Design the seat for the upright post that carries the cart's swinging screen. The post is a stainless tube, 30 mm outside with a 3 mm wall, and its foot must rest 757 mm above the floor.

Two cross rails of 30 mm square steel tube run either side of it. Their facing sides are 45 mm apart, and they span 778 to 808 mm in height. The post stands midway between them. A plastic deck covers the area, with its underside at 841 mm.

With the screen swung right out, the post brings a bending moment of about 45 Nm from any direction, and 90 N downward. It must neither turn nor rattle, and a fitter must be able to take it out once the deck is off. Twenty a year.

A round socket between the rails needs no brackets: at 45 mm outside it touches both, and is welded to each. I turn it from S235, which welds to the frame, and powder coat it with the rest. The bore and both screw threads are plugged for the coating: at 0.06 to 0.1 mm a face it would take 0.12 to 0.2 mm off the bore, which is only 0.2 mm wider than the post.

It runs from 747 to 830 mm, 11 mm under the deck. The bore is 30.2 mm down to 757 mm, where it narrows to 22 mm. The post stands on that step, so its height needs no setting, and water or swarf can fall through.

The post is held over 73 mm. At 45 Nm the ends of the bore carry about 45 / 0.073 = 620 N, which is little for steel on steel.

Two M8 set screws press the post to one side and take out the 0.2 mm of play. They sit at 768 and 820 mm, one under the rail and one over it, since the rail covers the middle. That also puts them 52 mm apart, which steadies the post. The mouth has a 1 mm chamfer to lead the tube in.

The model, in build123d:

```python
"""Post socket."""

from build123d import *

LEAD_IN = 0.5
POST = 30
POST_Z = (757, 1124)
POST_PLAY = 0.2
POST_SOCKET, POST_SOCKET_Z, POST_SCREW_Z = 45, (747, 830), (768, 820)
TO_X = Rot(0, 90, 0)


def half_section(*corners):
    """A sketch on XZ through (r, z) corners; a third number chamfers that corner."""
    points = []
    for before, corner, after in zip(corners[-1:] + corners[:-1], corners, corners[1:] + corners[:1]):
        here = Vector(*corner[:2])
        points += [here + (Vector(*other[:2]) - here).normalized() * corner[2] for other in (before, after)] if len(corner) > 2 else [here]
    with BuildSketch(Plane.XZ) as section:
        Polygon(*points, align=None)
    return section.sketch


def cut_at(places, *corners):
    with BuildPart() as cutter:
        revolve(half_section(*corners), Axis.Z)
    with Locations(*places):
        add(cutter.part, mode=Mode.SUBTRACT)


def holes(places, d, depth, above=1):
    """Plain or tapped holes that run out into the open. A place's z points out of the work."""
    cut_at(places, (0, above), (d / 2, above), (d / 2, -depth), (0, -depth))


POST_SCREWS = [Pos(POST_SOCKET / 2, 0, z) * TO_X for z in POST_SCREW_Z]

(low, top), bore = POST_SOCKET_Z, (POST + POST_PLAY) / 2
with BuildPart() as socket:
    revolve(half_section((11, low), (POST_SOCKET / 2, low, LEAD_IN), (POST_SOCKET / 2, top, LEAD_IN), (bore, top, 1), (bore, POST_Z[0]), (11, POST_Z[0])), Axis.Z)
    holes(POST_SCREWS, 8, POST_SOCKET / 2)

result = socket.part
```
